The foot of a floodlight mast, a painted tube of 38.14 mm, needs a base piece that also anchors three leg braces; 50,000 a year are wanted for use in rain and mud. Taking the brace pivots' level as datum, the pivots lie 34 mm from the mast's axis, 120 degrees apart, on 5 mm rivets; each brace is 2 mm thick and 15 mm wide with round ends, swings from upright to just below level, and pulls with up to 450 N. The tube has a 6.6 mm hole 22 mm above its end, opposite one brace, for an M6 × 16 button screw, brings down about 70 N, and must not hold water; a sliding hub comes to rest on the piece 30 mm above datum, and the ground is 48 mm below.

I make it a cup with three forks, injection moulded in PA6-GF30, since one moulding replaces a welded socket with brackets. The bore is 38.3 mm at the floor, where it is narrowest, and opens upward with the draft. The wall is about 4 mm.

Each fork is 11 mm wide with a 2.5 mm slot, so two cheeks of 4.25 mm carry the rivet: 450 / (2 × 4.25 × 5) = 11 MPa. The 5.3 mm rivet holes run across the mould's pull, so they are drilled in a jig afterwards.

The tube stands on a 3 mm floor, 7 mm below the pivots, with a 20 mm drain. That puts the screw 15 mm above the pivots, in a boss with a moulded-in M6 nut; plastic alone would make a poor thread for a screw that holds the mast in. The rim ends at 30 mm, where the hub lands, and the underside clears the ground by 38 mm.

CAD program (CadQuery, mm):

```python
"""Receiver."""

from math import cos, radians, tan
import cadquery as cq

DRAFT = 0.6
SLOPE = tan(radians(DRAFT))
M6 = 6
M6_HOLE = 6.6
HEX_AF = 10
NUT_H = 5.2
RIVET_HOLE = 5.3
LOWER_D = 38
EDGE_R = 1.2
BOSS_D = 14.5
NUT_SEAT = 23  # inner face of the receiver's moulded-in nut
CUP_GAP = 0.15
CUP_FLOOR = 3
DRAIN_D = 20
CUP_R, CUP_LOW, CUP_TOP = 23.5, -10, 30
CUP_PIVOT, FORK_END, FORK_W, FORK_H, FORK_GAP = 34, 42, 11, 20, 2.5
CUP_BOSS_Z, CUP_BOSS_END = 15, 33  # the screw's full diameter passes through the tube's wall


def revolved(*profile):
    """A (radius, height) profile revolved about Z."""
    return cq.Workplane("XZ").polyline(profile).close().revolve(360, (0, 0, 0), (0, 1, 0))


def on_boss(radius, z):
    """A workplane on the side boss of the receiver, its Z pointing away from the mast."""
    return cq.Workplane(cq.Plane(origin=(-radius, 0, z), xDir=(0, 0, 1), normal=(-1, 0, 0)))


def socket_bore(low, top, gap, waist):
    r = LOWER_D / 2 + gap
    return revolved((0, low), (r + (waist - low) * SLOPE, low), (r, waist), (r + (top - waist) * SLOPE, top), (0, top))


def drum(r, low, top):
    """The outside of the receiver, drafted both ways from its pivots."""
    body = revolved((0, low), (r + low * SLOPE, low), (r, 0), (r - top * SLOPE, top), (0, top))
    return body.faces("<Z or >Z").edges().fillet(EDGE_R)


def lug_block(start, end, width, height, nose):
    """A block along X with a rounded upper nose; its sides and end lean away from the pivot's level."""

    def round_rim(half):
        return (
            half.edges()
            .filter(lambda e: e.Center().x > start + 1 and abs(e.Center().y) > 1 and abs(e.Center().z) > 0.1)
            .fillet(EDGE_R)
        )

    half = (
        cq.Workplane("XY", origin=((start + end) / 2, 0, 0))
        .rect(end - start, width)
        .extrude(height / 2, taper=DRAFT)
    )
    upper = round_rim(half.faces(">Z").edges(">X").fillet(nose))
    lower = round_rim(half).mirror("XY")
    return upper.union(lower)


# Fork, its slot widening away from the pivot's level
flare = FORK_H * SLOPE
slot = (
    cq.Workplane("XY", origin=(CUP_R + 0.5 + FORK_END / 2, 0, -FORK_H / 2))
    .rect(FORK_END + flare, FORK_GAP + flare)
    .workplane(offset=FORK_H / 2)
    .rect(FORK_END, FORK_GAP)
    .workplane(offset=FORK_H / 2)
    .rect(FORK_END + flare, FORK_GAP + flare)
    .loft(ruled=True)
)
rivet = cq.Workplane("XZ").center(CUP_PIVOT, 0).circle(RIVET_HOLE / 2).extrude(FORK_W, both=True)
fork = (
    lug_block(LOWER_D / 2, FORK_END, FORK_W, FORK_H, FORK_END - CUP_PIVOT - 2)
    .cut(slot)
    .cut(rivet)
)

# A ring round the lower tube with three lugs, and a boss for an M6 screw
root = LOWER_D / 2 - 2
cup = drum(CUP_R, CUP_LOW, CUP_TOP)
for turn in (0, 120, 240):
    cup = cup.union(fork.rotate((0, 0, 0), (0, 0, 1), turn))
cup = (
    cup.union(on_boss(root, CUP_BOSS_Z).circle(BOSS_D / 2).extrude(CUP_BOSS_END - root, taper=2))
    .cut(socket_bore(CUP_LOW, CUP_TOP, CUP_GAP, CUP_LOW + CUP_FLOOR))  # narrowest at the floor
    .cut(on_boss(root, CUP_BOSS_Z).circle(M6 / 2).extrude(CUP_BOSS_END))
)

# Moulded-in ISO 4032 M6 nut
cup = cup.cut(
    on_boss(NUT_SEAT, CUP_BOSS_Z).polygon(6, HEX_AF / cos(radians(30))).extrude(NUT_H)
).cut(on_boss(NUT_SEAT, CUP_BOSS_Z).circle(M6_HOLE / 2).extrude(CUP_BOSS_END))

# Floor with a drain
cup = cup.union(
    cq.Workplane("XY", origin=(0, 0, CUP_LOW))
    .circle(LOWER_D / 2 + 1)
    .circle(DRAIN_D / 2)
    .extrude(CUP_FLOOR)
)

result = cup
```
